- Fixed half of the hard stop at a robot's shoulder. Buffers on the swinging arm run against it at both ends of travel.
- Datum: the shoulder axis, and the outer face of the reducer's flange.
- Flange: 189 mm across and 22 mm thick, with twelve M8 screws on a 171 mm circle into the iron housing. A 150 mm nose stands 16 mm out of it.
- The housing's face is 4 mm above the flange, and the arm passes 2 mm above that. Behind and below the axis the iron may be pocketed 4 mm deep, 70 mm wide, out to 130 mm.
- The arm has a groove at 85.5 mm radius, 18 mm wide, its floor 39 mm above the flange. The buffers leave 287° of it free; the arm must travel 201°.
- Torque: 1,900 N m at the drive's peak, more in a run-on.
- 300 a year.

The groove leaves 287 − 201 = 86° for the stop, so it is an arc of 86°. It is 16 mm wide, with 1 mm free on each side, and 38 mm high, 1 mm short of the groove's floor.

At 1,900 N m a buffer pushes with 1,900 / 0.0855 = 22 kN. Three of the flange's M8 screws run through the arc and hold it down, but their friction alone should not carry that. A flat wing, 4 mm thick and 64 mm wide, reaches out to 124 mm and lies in a pocket of the housing. It takes the torque by its sides, about 18 kN, and stays flush under the passing arm.

The screw heads sit in slots 8 mm deep, flush with the top. 42CrMo4 plate of 45 mm is flame cut to outline and then milled, arc and wing in one piece. The wing's roots are rounded to 10 mm, where the load turns the corner.

The part in CadQuery (millimetres):

```python
"""J2 stop."""

import math
import cadquery as cq

CLEAR = {3: 3.4, 4: 4.5, 5: 5.5, 6: 6.6, 8: 9, 10: 11, 12: 13.5}


def polar(radius, angle):
    return radius * math.cos(math.radians(angle)), radius * math.sin(math.radians(angle))


def arc_band(radius, width, start, end, height):
    """A part of a ring, with radial ends."""
    inner, outer, middle = radius - width / 2, radius + width / 2, (start + end) / 2
    return (
        cq.Workplane("XY")
        .moveTo(*polar(inner, start))
        .lineTo(*polar(outer, start))
        .threePointArc(polar(outer, middle), polar(outer, end))
        .lineTo(*polar(inner, end))
        .threePointArc(polar(inner, middle), polar(inner, start))
        .close()
        .extrude(height)
    )


WING = 4
WING_CORNER = 10

pcd = 171
size = 8
count = 3
width = 16
height = 38
spread = 43  # from its middle to each end
wing_turn = 15
wing_width = 64
wing_reach = 124

# The flat wing, joined to the foot of the sector with rounded roots
wing = (
    cq.Workplane("XY")
    .box(wing_reach - pcd / 2, wing_width, WING, centered=(False, True, False))
    .edges("|Z and >X")
    .fillet(WING_CORNER)
    .translate((pcd / 2, 0, 0))
    .rotate((0, 0, 0), (0, 0, 1), wing_turn)
)

rim = (pcd + width) / 2
root_angle = math.degrees(math.asin(wing_width / 2 / rim))
low_root, high_root = [
    cq.selectors.NearestToPointSelector((*polar(rim, wing_turn + a), WING / 2))
    for a in (-root_angle, root_angle)
]
footprint = (
    arc_band(pcd / 2, width, -spread, spread, WING)
    .union(wing)
    .edges(low_root + high_root)
    .fillet(WING_CORNER)
)

# The full sector, with a flat seat and a clearance hole for each screw
first_screw = -15 * (count - 1)
result = (
    footprint
    .union(arc_band(pcd / 2, width, -spread, spread, height))
    .copyWorkplane(cq.Workplane("XY", origin=(0, 0, height - size)))
    .polarArray(pcd / 2, first_screw, 30 * (count - 1), count)
    .rect(2 * width, width)
    .cutBlind(size)
    .copyWorkplane(cq.Workplane("XY"))
    .polarArray(pcd / 2, first_screw, 30 * (count - 1), count)
    .circle(CLEAR[size] / 2)
    .cutThruAll()
)
```
